A plate drawer leaves a dark measuring chamber through the housing's side wall. Design the frame that lines this passage and carries its flap. y is from the centreline, z from the flap's axis, x outward from the wall's face (mm).

- Housing wall: leans 2° inward going up; window 125 x 38, centred at z 20.5; M3 threads at (±67,−8.5) and (±67,36).
- Chamber wall: vertical, 9.3 behind the housing's face at z 0. Its foam gasket, 128 x 40 around 116 x 30, centred at z 19.5, is squeezed from 4 to 2.7.
- Drawer and plate: 100 wide, z 6 to 27.4.
- Flap: 141.4 wide, top at z 42, 4 thick, on two 2 x 16 pins at x 4.25.
- Flap springs at y ±67.2: each rests a leg at x 6, down to z −6.
- Shelf floor at z −15.5, side walls at y ±75.5.
- Luminescence is read in room light.
- Quantity: 600 yearly.

The frame must join a leaning wall to an upright one and let no light in. Black ABS is opaque, and one moulding gives passage, flange and hinge.

The mouth is 120 x 33 mm, which clears the drawer by 10 mm at each side and 2 mm below. Round it a spigot with 2 mm walls reaches back to the gasket. Its end is cut vertical, about 6.5 mm long at the bottom and 5.2 mm at the top. Cut square to the leaning flange, it would squeeze the foam unevenly.

The flap closes on a 2 mm flange inside a rim 5 mm high, so light has to turn round its edge. A rib below the hinge narrows the gap under the flap's barrel to 0.5 mm, and its front face backs the springs' legs.

The upper screw holes are countersunk, because the flap lies over them. Slides form the 1.95 mm pin holes, which grip the 2 mm pins.

The model, in CadQuery:

```python
"""Port frame."""

import math
import cadquery as cq

CLEAR = 3.4


def tan(angle): return math.tan(math.radians(angle))


def rounded(width, height, r): return cq.Sketch().rect(width, height).vertices().fillet(r)


DRAFT = 2
SEAM_Z = 70
MAIN_RIGHT = 141
PORT_Z, PORT_HALF, PORT_LOW, PORT_HIGH, PORT_DEPTH, PORT_T, PORT_RIM = 90, 74.5, -15, 46, 7, 2, 3
MOUTH = (120, 33)
MOUTH_Z = 20.5
SPIGOT = 7
GASKET_GAP = 2.7
FLAP_X = 4.25
FLAP_T = 4
FLAP_PIN = (2, 16)
PORT_SCREWS = [(-67, -8.5), (67, -8.5)]
SUNK_SCREWS = [(-67, 36), (67, 36)]
SUNK_HEAD = 6.72
PORT_X = MAIN_RIGHT - (PORT_Z - SEAM_Z) * tan(DRAFT)
HOOD = (-251, 131, -169.5, 70)


def inward(x):
    """A workplane at the mouth's centre that faces -x."""
    return cq.Workplane(cq.Plane(origin=(x, 0, MOUTH_Z), xDir=(0, 1, 0), normal=(-1, 0, 0)))


def port_outside():
    width, height = 2 * PORT_HALF, PORT_HIGH - PORT_LOW
    middle = (PORT_LOW + PORT_HIGH) / 2
    pocket = (
        cq.Workplane("YZ", origin=(PORT_T, 0, middle))
        .placeSketch(rounded(width - 2 * PORT_RIM, height - 2 * PORT_RIM, 0.6))
        .extrude(PORT_DEPTH - PORT_T, taper=-1)
    )
    rib = (
        cq.Workplane("YZ", origin=(PORT_T, 0, -3.5))
        .rect(2 * (PORT_HALF - PORT_RIM + 1), 2)
        .extrude(FLAP_T, taper=1)
    )
    return (
        cq.Workplane("YZ", origin=(0, 0, middle))
        .placeSketch(rounded(width, height, 3))
        .extrude(PORT_DEPTH, taper=1)
        .cut(pocket)
        .union(rib)
    )


spigot = (
    inward(0)
    .placeSketch(rounded(MOUTH[0] + 2 * PORT_T, MOUTH[1] + 2 * PORT_T, 2.5))
    .extrude(SPIGOT, taper=0.6)
)
mouth = (
    inward(PORT_T)
    .placeSketch(rounded(*MOUTH, 1))
    .extrude(PORT_T + SPIGOT, taper=-0.6)
)

# the spigot ends at the gasket, which stands upright while the port leans by DRAFT
lean = math.radians(DRAFT)
beyond_gasket = (
    cq.Workplane(cq.Plane(
        origin=((HOOD[1] + GASKET_GAP - PORT_X) / math.cos(lean), 0, 0),
        xDir=(0, 1, 0),
        normal=(-math.cos(lean), 0, math.sin(lean)),
    ))
    .rect(200, 200)
    .extrude(10)
)

flap_pin_hole = (
    cq.Workplane("XZ", origin=(FLAP_X, 0, 0))
    .circle((FLAP_PIN[0] - 0.05) / 2)
    .extrude(PORT_HALF, both=True)
)

frame = port_outside().union(spigot).cut(mouth).cut(beyond_gasket)
frame = (
    frame.copyWorkplane(cq.Workplane("YZ", origin=(PORT_T, 0, 0)))
    .pushPoints(PORT_SCREWS)
    .hole(CLEAR)
)
frame = (
    frame.copyWorkplane(cq.Workplane("YZ", origin=(PORT_T, 0, 0)))
    .pushPoints(SUNK_SCREWS)
    .cskHole(CLEAR, SUNK_HEAD, 90)
)

result = frame.cut(flap_pin_hole)
```
